This cover fills the low space between a robot's base and the cabinet above it, in front of the middle. Datum: the floor under the machine's centre; nose toward −x, z up, mm.

- Stands on three M5 standoffs with tops at z 182: (−60, ±75) and (−310, 0).
- The base's roof, at z 156, must slide out forwards beneath it. It is flat to y ±302, and slopes from there down to z 144 at y ±313.
- The cabinet's underside is at z 195; screw heads must clear it too.
- A scanner at x −410, 76 square, looks out between z 160 and 181. It must see everything but the 90° behind it.
- Posts Ø40 pass through at (−110, ±228). A 152 × 200 hatch at x −220 stays open for hands and cables.
- Wheel arches of 90 radius round x 0, z 75 rise at both sides, outside y ±306.
- The base is 628 wide. A like cover begins at x +2.
- Splashes and dust. 100 a year.

The scanner's view sets the plan. Its blind sector is bounded by two 45° lines from x −410. The cover runs straight along each side to x −86, then tapers at 45° on lines that would meet at x −400. It so stays 7 mm inside the blind sector all the way. An 85 mm radius rounds the tip at x −365, clear of the scanner's back.

It is a shallow dish, vacuum formed from 3 mm ABS. The walls lean about 2° for release, and the top edge is rounded 4.5. The lower edge ends at z 156.5, which leaves the roof 0.5 mm to slide. That is enough over the flat roof only: between the arch cut-outs and x −98 the side walls stand over its slope, where an edge at that height would leave a gap of up to 10 mm, which lets splashes in. So the walls run further down there, to z 144.5 and, with their lean, y ±314.4, and their edge is bevelled to lie 0.5 mm off the slope; the roof still slides out, as its slope is the same all along the side. The top is at z 185, so 5 mm screw heads still clear the cabinet by 5.

Routed afterwards: the lower edge, the hatch, 43 mm holes round the posts, three 5.5 mm screw holes, and side cut-outs of 90.5 radius for the arches. The end at the middle is open and stops at x −2.

The model, in CadQuery:

```python
"""Front raised cover."""

import math
import cadquery as cq

CLEAR = {2: 2.4, 2.5: 2.9, 3: 3.4, 4: 4.5, 5: 5.5, 6: 6.6, 8: 9, 10: 11, 12: 13.5}
SHELL_PLAN = 293, 164, 150, 464
SHELL_Z = 20, 144, 156  # lower edge, start of the chamfer, top
SHELL_CHAMFER = 11
SHELL_LEAN = 2.4  # draft over the wall's height
SIDE_Y = SHELL_PLAN[1] + SHELL_PLAN[2]
COVER_TOP, COVER_GAP, COVER_T = 185, 2, 3
COVER_LIFT = 0.5  # the shell's roof slides under a raised cover
COVER_SKIRT = SHELL_Z[2] - SHELL_Z[1] - COVER_LIFT  # how far the side walls reach below the roof's top, over its slope
COVER_TIP = 85  # radius behind the scanner
COVER_SIDE = 86  # how far a raised cover runs along the side
WHEEL_D = 150
AXLE_Z = WHEEL_D / 2
ARCH_R = WHEEL_D / 2 + 3.5, 86.5, 90  # inside, opening in the shell, outside
STANDOFFS, RISERS, RISER_D = ((60, 75), (60, -75), (310, 0)), (110, 228), 40
HATCH_X, HATCH = 220, (152, 200, 15)  # from the cabinet down to the nose's wiring, and to the wheel drivers behind


def cover_plan(inset, z, back):
    """The cover's outline at a height, from its tip to x = back."""
    y = SIDE_Y - inset
    x = COVER_SIDE - inset * math.tan(math.radians(22.5))
    trim = (8 - inset) * math.tan(math.radians(22.5))  # from a side corner to the ends of its arc
    slope = trim / math.sqrt(2)
    tip = (COVER_TIP - inset) / math.sqrt(2)
    return (
        cq.Workplane("XY", origin=(0, 0, z))
        .moveTo(back, y)
        .lineTo(-x + trim, y)
        .tangentArcPoint((-x - slope, y - slope), relative=False)
        .lineTo(-(x + y) + tip, tip)
        .tangentArcPoint((-(x + y) + tip, -tip), relative=False)
        .lineTo(-x - slope, -y + slope)
        .tangentArcPoint((-x + trim, -y), relative=False)
        .lineTo(back, -y)
        .close()
        .val()
    )


def cover_body(inset, below, back):
    lower = cover_plan(inset - below / 30, SHELL_Z[2] - below, back)
    upper = cover_plan(inset + 1 - inset / 30, COVER_TOP - inset, back)
    return (
        cq.Workplane(obj=cq.Solid.makeLoft([lower, upper], True))
        .faces(">Z")
        .edges("not >X")
        .fillet(COVER_T + 1.5 - inset)
    )


def roof_way():
    """The roof's section across the base, from slope to slope, with the room that it needs to slide."""
    _, rim, top = SHELL_Z
    side, ease = SIDE_Y - SHELL_LEAN / 2, COVER_LIFT * math.tan(math.radians(22.5))
    wide, slim = side + COVER_LIFT, side - SHELL_CHAMFER + ease
    return [(-wide, rim + ease), (wide, rim + ease), (slim, top + COVER_LIFT), (-slim, top + COVER_LIFT)]


cover = cover_body(0, COVER_SKIRT, -COVER_GAP).cut(cover_body(COVER_T, COVER_SKIRT + 1, 25))
cover = cover.cut(cq.Workplane("YZ").polyline(roof_way()).close().extrude(SHELL_PLAN[3], both=True))

# wheel arches
for y in (SIDE_Y + 5, -SIDE_Y + 8):
    cover = cover.cut(cq.Workplane("XZ", origin=(0, y, AXLE_Z)).circle(ARCH_R[2] + 0.5).extrude(13))

# The hatch, and the ways for the risers and the cables
hatch = (
    cq.Workplane("XY", origin=(-HATCH_X, 0, COVER_TOP - 6))
    .box(HATCH[0], HATCH[1], 7, centered=(True, True, False))
    .edges("|Z")
    .fillet(HATCH[2])
)
result = (
    cover.cut(hatch)
    .faces(">Z")
    .workplane(origin=(0, 0, COVER_TOP))
    .pushPoints([(-RISERS[0], sy * RISERS[1]) for sy in (1, -1)])
    .hole(RISER_D + 3, 6)
    .pushPoints([(-x, y) for x, y in STANDOFFS])
    .hole(CLEAR[5], 6)
)
```
